- Purpose: keep room heat out of the side of a chiller's round steel tank. The bath is at -30 °C, the room at up to 35 °C and humid. The heat let in should be small beside 6 kW of cooling.
- Datum: tank axis, top of the shelf below; heights upward, in mm.
- Tank wall: 512.4 outside. An insulating disc of the same diameter fills the space from the shelf to the tank's floor, at height 25.
- Tank rim: 546 across, its underside at height 347.2.
- Return pipe: 19 outside with barbs of 21, leaving radially at height 300, 50° from the right towards the rear. Foam on its hose starts at this part's outer face.
- Room: a switch box stands 301 behind the axis, side panels 313 to either side.
- It carries no load. 500 are needed yearly.

I wrap the tank in one sheet of closed-cell rubber foam, 25 mm thick, and glue it on. It is cut flat and needs no mould. Closed cells matter here: humid air drawn into an open foam would freeze against the wall.

The wall's area at the middle of the foam is π x 0.537 x 0.32 = 0.54 m². With 0.036 W/mK it lets in 0.54 x 0.036 / 0.025 x 65 = 51 W, under 1 % of the 6 kW. Twice the thickness would not fit, as the switch box leaves only 45 mm behind the tank.

The jacket is 347.2 mm high, from the shelf to the underside of the rim, so it also covers the edge of the disc under the floor. Outside it measures 562.4 mm.

One 25 mm hole lets the return pipe through. It slips over the 21 mm barbs with 2 mm to spare on each side, and the hose's own foam closes it from outside.

The model, in CadQuery:

```python
"""Foam jacket."""

import cadquery as cq

SHEET = 1.2
Z_TOP = 1171
Z_TANK_SHELF = 815
TANK_R = 255
FOAM_T = 25
GASKET_GAP = 6.4
Z_RIM = Z_TOP - 2 * SHEET - GASKET_GAP
Z_INLET = 1115
PIPE_D = 19
HOSE_WALL = 3
RETURN_ANGLE = 50

HOSE_D = PIPE_D + 2 * HOSE_WALL

return_hole = (
    cq.Workplane("YZ", origin=(TANK_R, 0, Z_INLET - Z_TANK_SHELF))
    .circle(HOSE_D / 2)
    .extrude(2 * FOAM_T)
    .rotate((0, 0, 0), (0, 0, 1), RETURN_ANGLE)
)

result = (
    cq.Workplane("XY")
    .circle(TANK_R + SHEET + FOAM_T)
    .circle(TANK_R + SHEET)
    .extrude(Z_RIM - Z_TANK_SHELF)
    .cut(return_hole)
)
```
